The inner top rail of a tracked carrier's right pod is interrupted where a drive chain passes up through it. We need the short length in front of the gap. Distances run rearward from the back of the front end cap.

- End cap: 25.4 wide, 50.8 high, and the rail line has the same outline.
- Cross tube, 25.4 square, meets the pod-side face at 10.8, flush with the top.
- A 6.35 mm motor plate lies on the same face from 8.2 rearward. It carries a chain pull of up to 3.7 kN, shared with the main rail and braces.
- Chain: its front edge comes to 71.8 at the rail's underside.
- Nose cover: one M6 bolt from the bed side, at 11.2 and 12.7 below the top. The cover slides down 0.5 mm away from that face, so nothing may stand proud.
- Outdoors, in mud and rain.
- 2,000 a year.

The cap and cross tube fix the outline, so this is standard 25.4 × 50.8 rectangular tube, sawn to length. S355 with a 3 mm wall welds readily to the motor plate and gives a rivet nut enough to grip.

It is 58.2 mm long. That backs the plate as far rearward as is sensible and leaves 13.6 mm to the chain. The rear end stays open, so coating and rain can run out.

The only machining is one 9 mm hole in the bed-side wall for an M6 rivet nut. It is countersunk to 11 mm so that the nut's head sits flush and the cover slides past. A tapped hole in 3 mm would hold only three turns of thread.

CAD program (CadQuery, mm):

```python
"""Right rail stub.

x runs toward the bed and z up, both from the tube's middle; y runs rearward, with the back of the end cap at y = 3.8.
"""

import cadquery as cq

SKIN = 1.9
TUBE = 25.4
WIDE_TUBE = 50.8
TUBE_WALL = 3
TUBE_R = 4.5
RIVET_NUT_D = 9
RIVET_NUT_HEAD = 11
FRAME_FRONT = SKIN
RAIL_FRONT = FRAME_FRONT + SKIN
STUB_REAR = 62
NOSE_BOLT_YS = (15, 306)


def box_section(w, h, wall, front, rear):
    plane = cq.Workplane("XZ", origin=(0, front, 0))
    outside = plane.rect(w, h).extrude(front - rear).edges("|Y").fillet(TUBE_R)
    inside = plane.rect(w - 2 * wall, h - 2 * wall).extrude(front - rear).edges("|Y").fillet(TUBE_R - wall)
    return outside.cut(inside)


def rivet_nut_seats(tube, plane, centres):
    """Countersunk holes in a tube's wall, whose outside face is the plane."""
    return (
        tube.copyWorkplane(plane)
        .pushPoints(centres)
        .cskHole(RIVET_NUT_D, RIVET_NUT_HEAD, 90, depth=TUBE_WALL + 1)
    )


front = RAIL_FRONT
rear = STUB_REAR

ys = [y for y in NOSE_BOLT_YS if front < y < rear]
wall = cq.Workplane("YZ", origin=(TUBE / 2, 0, (WIDE_TUBE - TUBE) / 2))
rail = box_section(TUBE, WIDE_TUBE, TUBE_WALL, front, rear)
rail = rivet_nut_seats(rail, wall, [(y, 0) for y in ys])

result = rail
```
